On top of a servo motor's rear housing, the holding brake's two leads join at a small plug. This part closes that place and comes off when the brake is replaced.

Requirements:
1. It sits on a machined pad, 32 across and 28 along the shaft, over a pocket of 12.5 by 18 (the long side along the shaft), crossed by one of 25.5 by 9.
2. Four M3 threads, 6.5 deep, lie 22.4 apart across and 17.4 along.
3. A flat gasket, 0.85 thick when squeezed, lies between.
4. The plug is 4.4 wide and 9 long, and rises 4.3 above the gasket. Its leads, 1.1 thick, bend down at both ends and take up 17 along the shaft.
5. Screw heads must not stick out where a hose or cloth could catch.
6. IP67, housing at up to 125 °C, splashed with cleaner.
7. 10,000 a year.

A hot, gasketed lid needs stiffness between its screws, so it is die-cast in A380 and painted. Its holes are cast too, tapered from 3.9 to 3.3, which saves drilling.

The footprint is 32 by 27, to stay on the pad. The room inside is a cross. One arm, 12 by 20, takes the plug and its bent leads; the other, 26 by 7, runs between the screws. That leaves the cover a rim of at least 3 round the room, also beside the holes. The room is 8 high, 3.7 more than the plug needs, under a 2.5 roof.

The corners are cut down to ears 3.5 thick. An M3 head on an ear ends at 6.5, well below the 10.5 top. An M3 x 10 screw then reaches 5.6 into the thread. The sides slope 3 degrees for the die, and the top edge is chamfered.

CAD program (CadQuery, mm):

```python
"""Lead cover."""

import cadquery as cq

LEAD_COVER = (32, 27)
LEAD_COVER_H = 10.5
LEAD_SCREWS, LEAD_POCKET, LEAD_EAR_T = (22.4, 17.4), (12.5, 18), 3.5


def rounded(width, height, radius):
    return cq.Sketch().rect(width, height).vertices().fillet(radius).reset()


cover = (
    cq.Workplane("XY")
    .placeSketch(rounded(*LEAD_COVER, 2.5))
    .extrude(LEAD_COVER_H, taper=3)
    .faces(">Z")
    .edges()
    .chamfer(0.8)
)

ears = (
    cq.Sketch()
    .rarray(LEAD_SCREWS[0] + 6, LEAD_SCREWS[1] + 6, 2, 2)
    .rect(12.4, 12.4)
    .reset()
    .vertices()
    .fillet(3.2)
    .reset()
)
cover = cover.cut(
    cq.Workplane("XY", origin=(0, 0, LEAD_EAR_T))
    .placeSketch(ears)
    .extrude(LEAD_COVER_H, taper=-4)
)

for size in ((LEAD_POCKET[0] - 0.5, LEAD_POCKET[1] + 2), (LEAD_COVER[0] - 6, 7)):
    cover = cover.cut(
        cq.Workplane("XY")
        .placeSketch(rounded(*size, 2))
        .extrude(LEAD_COVER_H - 2.5, taper=4)
    )

screw_hole = cq.Solid.makeCone(1.95, 1.65, LEAD_EAR_T)
cover = cover.cut(
    cq.Workplane("XY")
    .rarray(*LEAD_SCREWS, 2, 2)
    .eachpoint(lambda loc: screw_hole.moved(loc))
)

result = cover
```
